A rubber track runs over wheels made of two discs, one on either side of the track's guide horns. This is one disc of the larger wheels.

Distances run outward along the axle from the end of the wheel's bearing housing.

- Wheel radius for the track: 125 mm.
- Hub: knurled at 1.6 mm pitch, 70 mm in diameter, from 3 to 33 mm. A flange of 80 mm follows, from 33 to 36 mm. The disc is pressed on from the inner side.
- Guide horns, 22 mm high: outer faces at -2 mm.
- The track's edge lies at 43 mm; stay inside it.
- Radial load: 4.3 kN.
- Side load: on a steep bank the horns push outward near the rim, with a tipping moment of 86 Nm at the hub.
- Wet, gritty, never greased.

1,200 a year.

Grit between wheel and rubber would wear paint off a steel disc and let it rust. PA6 needs no coating. At 33 mm thick a moulding would sink and form voids, so the disc is turned from solid stock.

The bore is turned dry to 69.0 mm, so the knurl of the 70 mm hub bites 0.5 mm deep. Damp PA6 swells by about 0.7 %, which widens the bore by 0.5 mm; the knurl then still bites about 0.25 mm deep. In a bore of 69.92 mm it would bite only 0.04 mm deep when dry, and the damp disc would work loose. The bank's moment sets the length of the seat: 6 x 86,000 / (70 x 30²) = 8 MPa on the polyamide. The horns push the disc outward, against the hub's flange. This lies in a recess 81 mm wide and 3 mm deep, flush with the face.

The disc is 33 mm thick at the hub and 29 mm at the rim. The rim has a 3 mm radius beside the horns and 5 mm on the outside, so neither edge cuts the track. The inner face keeps 5 mm from the horns.

CAD program (CadQuery, mm):

```python
"""End wheel disc."""

import cadquery as cq

wheel_r = 125
disc_t = 33
disc_gap = 3
wheel_hub_d = 70
wheel_flange_d = 80
wheel_flange_t = 3
disc_grip = 1  # the dry bore is so much smaller than the hub, whose knurl bites half as deep
disc_face = disc_gap + disc_t


def wheel_disc(r):
    """Drawn where it sits on its hub, with its bore as turned dry. The horns' 86 Nm on a 55 degree bank put 8 MPa on its bore."""
    bore, recess, under = (wheel_hub_d - disc_grip) / 2, wheel_flange_d / 2 + 0.5, disc_face - wheel_flange_t
    rim = cq.selectors.RadiusNthSelector(-1)
    return (
        cq.Workplane("XZ")
        .polyline([
            (bore, disc_gap + 0.5),
            (bore + 0.5, disc_gap),
            (r, disc_gap),
            (r, disc_face - 4),
            (recess + 5, disc_face),
            (recess, disc_face),
            (recess, under),
            (bore + 0.5, under),
            (bore, under - 0.5),
        ])
        .close()
        .revolve(360, (0, 0, 0), (0, 1, 0))
        .edges(rim).edges("<Z").fillet(3)
        .edges(rim).edges(">Z").fillet(5)
    )


def make_end_wheel_disc():
    return wheel_disc(wheel_r)


result = make_end_wheel_disc()
```
